Join a ball nut to the guide block below it, and give the user a table on top. Heights are from the screw's axis, lengths from the nut flange's rear face.

- Nut: body 27.98 across, 40 long. Flange 48 across, with flats 40 apart at top and bottom that keep it off the rail, and with six M5 × 20 screws on a 38 circle, 10 mm of each beyond the flange, at 0, 45, 135, 180, 225 and 315 degrees from level.
- Block: 27 wide, top 17.8 below, centre 31 back. Four M3 threads, 3.5 deep, on 15 along by 20 across. The nut must sit true to it within a 0.03 zone.
- Rail: top 22.8 below.
- User: face 21 above, four M4 threads on a 25 square centred over the block; two M3 threads 10 apart on one side for a switch flag.

The load is 25 kg flat or 15 kg upright. The screw pushes with up to 1,050 N, also against a stop plate 65 back at the end of travel. Dry, indoors; 1,000 a year.

The fit between nut and block matters most, so both seats belong in one solid piece: 6061-T6 bar, 62 × 48 × 40, with the nut's 28 H7 bore cut from the block's seat. That seat is a recess 1.2 deep and 27.1 wide, and the block is pushed against one flank.

At its thinnest, the metal between bore and block is only 3.8 mm, and the block's screws have to go through beside that place. They drop in from the top through 6 mm access holes, with 2 mm left under their heads, and sit just below the nut. These holes are drilled before the bore crosses them.

The M4 threads are 8 deep, which keeps their drill points clear of the bore. They pass the access holes with only 0.6 mm of wall, the thinnest wall in the part. The flange's M5 threads are 11.5 deep for 10 mm of screw. The rear face runs 22 mm past the nut's body, so it meets the stop and the nut doesn't.

CAD program (CadQuery, mm):

```python
"""Carriage. Its origin is on the screw's axis, halfway along."""

import math
import cadquery as cq

AXIS_Z = 50  # the screw above the underside of the base profile that carries the rail
LEAD_IN, SMALL_LEAD_IN = 0.5, 0.3  # chamfers of seats
SEAT_PLAY = 0.1  # beside the guide block, which is pushed against its seat's +y flank
PITCH = {1.6: 0.35, 3: 0.5, 4: 0.7, 5: 0.8, 6: 1}
CLEARANCE = {3: 3.4, 4: 4.5, 5: 5.5}
COUNTERBORE = {3: 6, 4: 7.5, 5: 9.5}
DRILL_POINT = 118
BLOCK_SCREW = (3, 5)
FLANGE_SCREW = (5, 20)
BASE_H = 20
SEAT_DEPTH = 0.8
CARRIAGE_L, CARRIAGE_W, CARRIAGE_H = 62, 48, 40
CARRIAGE_TOP = 21  # above the screw
LOAD_PITCH, LOAD_THREAD, LOAD_DEPTH = 25, 4, 8  # the user's four holes
FLAG_PITCH, FLAG_THREAD, FLAG_DEPTH = 10, 3, 6  # two holes for a switch flag
FLANGE_THREAD_DEPTH = 11.5
BLOCK_GRIP = 2  # left under a block screw's head
NUT_D = 28
FLANGE_CIRCLE = 38
FLANGE_ANGLES = (0, 45, 135, 180, 225, 315)
BLOCK_W = 27
BLOCK_H = 13
BLOCK_HOLES = (15, 20)
SEAT_Z = BASE_H - SEAT_DEPTH
BLOCK_SEAT = SEAT_Z + BLOCK_H - AXIS_Z


def polar(radius, degrees):
    return radius * math.cos(math.radians(degrees)), radius * math.sin(math.radians(degrees))


def tap_drill(d):
    return round(d - PITCH[d], 1)


def tap_drill_depth(d, depth):
    return depth + 2 * PITCH[d]


def turned(places, *points):
    """A solid of revolution about z at each place, from its outline as (radius, z)."""
    solid = cq.Workplane("XZ").polyline(points).close().revolve(360, (0, 0, 0), (0, 1, 0)).val()
    return places.eachpoint(lambda loc: solid.moved(loc), True)


def point_length(d):
    return d / 2 / math.tan(math.radians(DRILL_POINT / 2))


def tapped(places, d, depth):
    """A blind thread down from z = 0, with its deeper tap drill."""
    core, deep = tap_drill(d), tap_drill_depth(d, depth)
    return turned(places, (0, 0), (d / 2, 0), (d / 2, -depth), (core / 2, -depth), (core / 2, -deep), (0, -deep - point_length(core)))


def lead_in(places, d, size=LEAD_IN):
    """The chamfer of a bore's mouth at z = 0, from either side."""
    return turned(places, (0, -size), (d / 2, -size), (d / 2 + size, 0), (d / 2, size), (0, size))


top = cq.Workplane("XY", origin=(0, 0, CARRIAGE_TOP))
front = cq.Plane((-CARRIAGE_L / 2, 0, 0), (0, -1, 0), (-1, 0, 0))
side = cq.Workplane("XZ", origin=(0, -CARRIAGE_W / 2, CARRIAGE_TOP - CARRIAGE_H / 2))

carriage = cq.Workplane("XY", origin=(0, 0, CARRIAGE_TOP - CARRIAGE_H)).box(
    CARRIAGE_L, CARRIAGE_W, CARRIAGE_H, centered=(True, True, False)
)

# recess for the miniature 12 block
recess = cq.Workplane("XY", origin=(0, -SEAT_PLAY / 2, BLOCK_SEAT - BLOCK_H)).box(
    CARRIAGE_L, BLOCK_W + SEAT_PLAY, BLOCK_H, centered=(True, True, False)
)
carriage = carriage.cut(recess)
carriage = carriage.edges("(|X and <Z) exc (<Y or >Y)").chamfer(SMALL_LEAD_IN)

# the block's screws go in from above and sit below the nut
carriage = (
    carriage.copyWorkplane(top)
    .rarray(*BLOCK_HOLES, 2, 2)
    .cboreHole(CLEARANCE[BLOCK_SCREW[0]], COUNTERBORE[BLOCK_SCREW[0]], CARRIAGE_TOP - BLOCK_SEAT - BLOCK_GRIP)
)
carriage = carriage.cut(tapped(top.rarray(LOAD_PITCH, LOAD_PITCH, 2, 2), LOAD_THREAD, LOAD_DEPTH))

# H7 seat that centres the DIN 69051 nut
carriage = carriage.copyWorkplane(cq.Workplane(front)).hole(NUT_D)
carriage = carriage.cut(lead_in(cq.Workplane(front).pushPoints([(0, 0)]), NUT_D, SMALL_LEAD_IN))
flange_holes = cq.Workplane(front).pushPoints([polar(FLANGE_CIRCLE / 2, a) for a in FLANGE_ANGLES])
carriage = carriage.cut(tapped(flange_holes, FLANGE_SCREW[0], FLANGE_THREAD_DEPTH))

carriage = carriage.cut(tapped(side.rarray(FLAG_PITCH, FLAG_PITCH, 1, 2), FLAG_THREAD, FLAG_DEPTH))

result = carriage
```
